A rover's steering actuator lies crosswise, low between the front wheels, where the tyres throw gravel at its rod and wiper seal. It needs a shield from below. One a year.

Distances run along the actuator from its rear pin:
- The 28 mm body ends at 167 mm, where the rod comes out.
- Two U-bolts already clasp the body at 94 and 154 mm. Their M6 legs point down, 17 mm each side of the axis, through saddles whose flat undersides lie 28 mm below it.
- At full lock, a front tyre closes in on the shield's free end.

The shield swings with the actuator by a few degrees. It meets thrown gravel and rain but carries no working load. Ground clearance is short, so it should take little height.

Since the saddles offer two level seats, a flat plate is enough, and it costs the least height. I choose 3 mm 5052 sheet: it dents rather than cracks under gravel and needs no coating in rain. It is laser-cut, with no folds.

Four 6.6 mm holes fit the U-bolt legs, so the guard needs no brackets of its own. It runs from 82 to 200 mm. That covers the wiper seal and the first 33 mm of rod; the rest of the extended rod stays open, because a longer plate would reach toward the tyre.

The width is 52 mm over the body, which leaves 9 mm from each hole's centre to the edge. Past the end of the body it narrows to 28 mm, still wider than the rod, to give the turning tyre more room. All corners are rounded.

CAD program (build123d, mm):

```python
"""Stone guard. Swings with the actuator, and keeps the tyre's gravel off its rod.

x counts from the actuator's rear pin; z = 0 is the plate's underside, 31 mm below the actuator's axis.
"""

from build123d import *

X, Y, Z = Vector(1, 0, 0), Vector(0, 1, 0), Vector(0, 0, 1)
SIDES = (1, -1)  # left, right
ON_FLOOR = (Align.CENTER, Align.CENTER, Align.MIN)
CLEAR = {2.5: 2.9, 3: 3.4, 4: 4.5, 5: 5.5, 6: 6.6, 8: 9, 10: 11}  # clearance holes
SHEET = 3
ACTUATOR_D = 28
U_BOLTS_AT = (94, 154)
U_BOLT_SPAN = ACTUATOR_D + 6
STONE_GUARD = ((82, 166, 200), (52, 28))


def contour(points, plane=Plane.XY):
    """A face through (u, v) corners; a third number rounds that corner."""
    area = sum(a[0] * b[1] - b[0] * a[1] for a, b in zip(points, points[1:] + points[:1]))
    with BuildSketch(plane) as sketch:
        Polygon(*[p[:2] for p in (points if area > 0 else points[::-1])], align=None)
        for u, v, *radius in points:
            if radius and radius[0]:
                fillet(sketch.vertices().sort_by_distance((u, v, 0))[0], radius[0])
    return sketch.sketch


def axis_at(point, way, across=None):
    """A place whose z runs along way."""
    way = Vector(way)
    return Plane(Vector(point), x_dir=across or (Y if abs(way.X) > 0.9 else X), z_dir=way).location


def bore(point, way, d, depth):
    """Cuts a flat-ended hole from point along way in the piece being built."""
    with Locations(axis_at(point, way)):
        Cylinder(d / 2, depth, align=ON_FLOOR, mode=Mode.SUBTRACT)


(back, shoulder, tip), (wide, narrow) = STONE_GUARD
half = [(back, wide / 2, 5), (shoulder, wide / 2, 10), (tip, narrow / 2, 8)]
with BuildPart() as part:
    extrude(contour(half + [(x, -y, r) for x, y, r in half[::-1]]), SHEET)
    for x in U_BOLTS_AT:
        for s in SIDES:
            bore((x, s * U_BOLT_SPAN / 2, 0), Z, CLEAR[6], SHEET)

result = part.part
```
